We need the outline and drilling of a balancing cube's main circuit board; the circuit is laid out separately and wants all the area it can get. Datum: board centre, x to the back, y up.

- Four M2 screws at x ±29.5, y ±28.5 mm.
- It goes in sideways between four frame corners, which fill everything beyond 35.5 mm in both x and y.
- A frame leg crosses the upper front corner, beyond 46 mm on the diagonal and 4 mm to each side.
- Wheel rims pass the middle of the top and front edges, from 37 mm outward and 0.8 mm off the board's inner side. Lights start at 41 mm there.
- A USB-C socket's mouth lies at x = 37.05, y = -7.5; the plug's grip is 12.35 mm wide.
- Sockets to solder: three for motors (three 1.6 mm pins, 3.5 mm apart), reached from below; one for power (two 1.6 mm pins, 5 mm apart); one for the cells (four 0.64 mm pins, 2.5 mm apart).

Indoor use, 300 a year.

Area counts most, so the board is a 75 mm square of 1.6 mm FR4, cut back only where a neighbour needs it.

Square corners would catch on the frame on the way in. With an 8 mm radius they reach 35.2 mm in x and y, just inside the 35.5 mm limit. The upper front corner is notched from 44.5 mm on the diagonal, 9.6 mm wide, which leaves at least 0.8 mm to the leg. The top and front edges are relieved by 2 mm over 24 mm, so they end 1.5 mm short of the rims' path. The back edge steps in by 0.45 mm, flush with the USB-C mouth; its straight part is 14 mm long, so the plug's grip goes fully home. The notches' outer points are rounded.

The motor sockets stand in a row at y = -31.5, near the bottom edge, within reach from below. Holes of 1.8 mm take the 1.6 mm pins, 0.95 mm the cells' pins and 2.2 mm the screws.

The part in FreeCAD (millimetres):

```python
"""Main board."""

import math

import FreeCAD as App
import Part
from FreeCAD import Vector

BRACE_U = 29.5
BRACE_V = 28.5
BRACE_HOLES = [(u * BRACE_U, v * BRACE_V) for u in (1, -1) for v in (1, -1)]
BOARD_T = 1.6
BOARD_HOLE_D = 2.2
MAIN_SIZE, MAIN_CORNER_R, NOTCH_W, NOTCH_FROM = 75, 8, 9.6, 44.5  # its round corners let it out between the cube's
WHEEL_RELIEF_W, WHEEL_RELIEF = 24, 2  # in its top and front edges, where a wheel's rim passes
USB_Y, USB_RELIEF_W, USB_RELIEF = -7.5, 16, 0.45  # its back edge is flush with the USB Type-C socket's mouth, for a plug's grip of 12.35 x 6.5
MOTOR_SOCKETS = [(19, -31.5), (-19, -31.5), (0, -31.5)]  # for the motors at the cube's top, right and front, in this order
BATTERY_SOCKET = (10.5, 3)
BALANCE_SOCKET = (2.4, 5.6)
XH_PITCH = 2.5
XH_ROW = 0.525
XH_HOLE_D = 0.95
XT_PITCH = 5
MR_PITCH = 3.5
XT_HOLE_D = 1.8
NOTCH_R = 1
HORN_R = 0.8  # rounds the notches' horns


def rounded_polygon(corners):
    """A face from corners (x, y, radius)."""
    points = [Vector(x, y, 0) for x, y, r in corners]
    arcs = []
    for i, p in enumerate(points):
        r = corners[i][2]
        a = (points[i - 1] - p).normalize()
        b = (points[(i + 1) % len(points)] - p).normalize()
        half = a.getAngle(b) / 2
        reach = r / math.tan(half)
        middle = p + (a + b).normalize() * (r / math.sin(half) - r)
        arcs.append((p + a * reach, middle, p + b * reach))
    edges = []
    for i, (start, middle, end) in enumerate(arcs):
        edges.append(Part.Arc(start, middle, end).toShape())
        following = arcs[(i + 1) % len(arcs)][0]
        if end.distanceToPoint(following) > 1e-6:  # some arcs run straight into the next
            edges.append(Part.LineSegment(end, following).toShape())
    return Part.Face(Part.Wire(edges))


half_size = MAIN_SIZE / 2
wheel = WHEEL_RELIEF_W / 2

# a corner's leg passes here
notch_side = half_size - NOTCH_W / math.sqrt(2)
notch_near = (NOTCH_FROM - NOTCH_W / 2) / math.sqrt(2)
notch_far = (NOTCH_FROM + NOTCH_W / 2) / math.sqrt(2)

# the USB relief is shallower than its corner radius: its arcs meet the horns' on a slanted tangent
slant = math.acos(1 - USB_RELIEF / (NOTCH_R + HORN_R))
usb_inner = USB_RELIEF_W / 2 - NOTCH_R + NOTCH_R * math.tan(slant / 2)
usb_outer = usb_inner + USB_RELIEF / math.tan(slant)

outline = rounded_polygon([
    (-half_size, -half_size, MAIN_CORNER_R),
    (half_size, -half_size, MAIN_CORNER_R),
    (half_size, USB_Y - usb_outer, HORN_R),
    (half_size - USB_RELIEF, USB_Y - usb_inner, NOTCH_R),
    (half_size - USB_RELIEF, USB_Y + usb_inner, NOTCH_R),
    (half_size, USB_Y + usb_outer, HORN_R),
    (half_size, half_size, MAIN_CORNER_R),
    (wheel, half_size, HORN_R),
    (wheel, half_size - WHEEL_RELIEF, NOTCH_R),
    (-wheel, half_size - WHEEL_RELIEF, NOTCH_R),
    (-wheel, half_size, HORN_R),
    (-notch_side, half_size, HORN_R),
    (-notch_near, notch_far, NOTCH_R),
    (-notch_far, notch_near, NOTCH_R),
    (-half_size, notch_side, HORN_R),
    (-half_size, wheel, HORN_R),
    (-half_size + WHEEL_RELIEF, wheel, NOTCH_R),
    (-half_size + WHEEL_RELIEF, -wheel, NOTCH_R),
    (-half_size, -wheel, HORN_R),
])
board = outline.extrude(Vector(0, 0, BOARD_T))

holes = [(x, y, BOARD_HOLE_D) for x, y in BRACE_HOLES]
holes += [(x + i * MR_PITCH, y, XT_HOLE_D) for x, y in MOTOR_SOCKETS for i in (-1, 0, 1)]
holes += [(BATTERY_SOCKET[0], BATTERY_SOCKET[1] + i * XT_PITCH, XT_HOLE_D) for i in (-0.5, 0.5)]
holes += [(BALANCE_SOCKET[0] - XH_ROW, BALANCE_SOCKET[1] + i * XH_PITCH, XH_HOLE_D) for i in (-1.5, -0.5, 0.5, 1.5)]
board = board.cut([Part.makeCylinder(d / 2, BOARD_T + 2, Vector(x, y, -1)) for x, y, d in holes])

result = board
Part.show(result)
```
